A robot's gripper swings through 90 degrees on this pin, twice in every cycle, round the clock. The pin passes through two fixed cheeks, each 8 mm thick with a 12 H7 hole, whose outer faces are 72 mm apart. Between them, the swinging part turns on two bushes of 12 mm bore and 12 mm length, each right beside a cheek. Air cylinder, stop and payload together press on the pin with up to 1 kN. It must stay in place by itself and come out for service from one side. The yearly need is 300.

Half of the 1 kN goes through each bush into the cheek beside it, about 10.1 mm from middle to middle. That bends a 12 mm pin with 500 × 10.1 / 168 = 30 MPa, which C45 carries without hardening. The bushes see 500 / (12 × 12) = 3.5 MPa.

The finished shank measures 11.97 mm, so that it slides through both cheeks and turns freely in the bushes. A head of 20 × 3 mm stops it at one cheek. Outside the other, a groove of 11.5 mm diameter and 1.1 mm width takes a standard 12 × 1 circlip. It begins 72.1 mm from the head, which leaves 0.1 to 0.2 mm of end play. With the clip off, the pin draws out on the head's side.

Beyond the groove the shank runs on for 1.9 mm, so that the clip can't break out its edge, and ends in a chamfer for easy entry. Zinc plating would keep rust off but is too soft for a shank that turns in bushes round the clock: it would wear through, and its debris would wear the bushes. So the finish is hard chrome, 0.01 mm thick, on a shank ground to 11.95 mm, which brings it to 11.97 mm and keeps rust off as well. The model below shows the finished shank, chrome included.

The part in CadQuery (millimetres):

```python
"""Pivot pin."""

import cadquery as cq

PIVOT_D = 12
HEAD_W = 56
CHEEK_T = 8
CHEEK_FACE = HEAD_W / 2 + CHEEK_T


def turned(profile):
    """A solid of revolution about z through (radius, z) corners."""
    return cq.Workplane("XZ").polyline(profile).close().revolve(360, (0, 0, 0), (0, 1, 0))


# The shank's finished size: ground to 11.95, then hard chrome 0.01 thick
r, groove, length = PIVOT_D / 2 - 0.015, 11.5 / 2, 2 * CHEEK_FACE + 0.1
# groove for a DIN 471 circlip 12 x 1
pin = turned([(0, -3), (9.5, -3), (10, -2.5), (10, 0), (r, 0), (r, length), (groove, length), (groove, length + 1.1), (r, length + 1.1),
              (r, length + 2.5), (r - 0.5, length + 3), (0, length + 3)])

result = pin
```
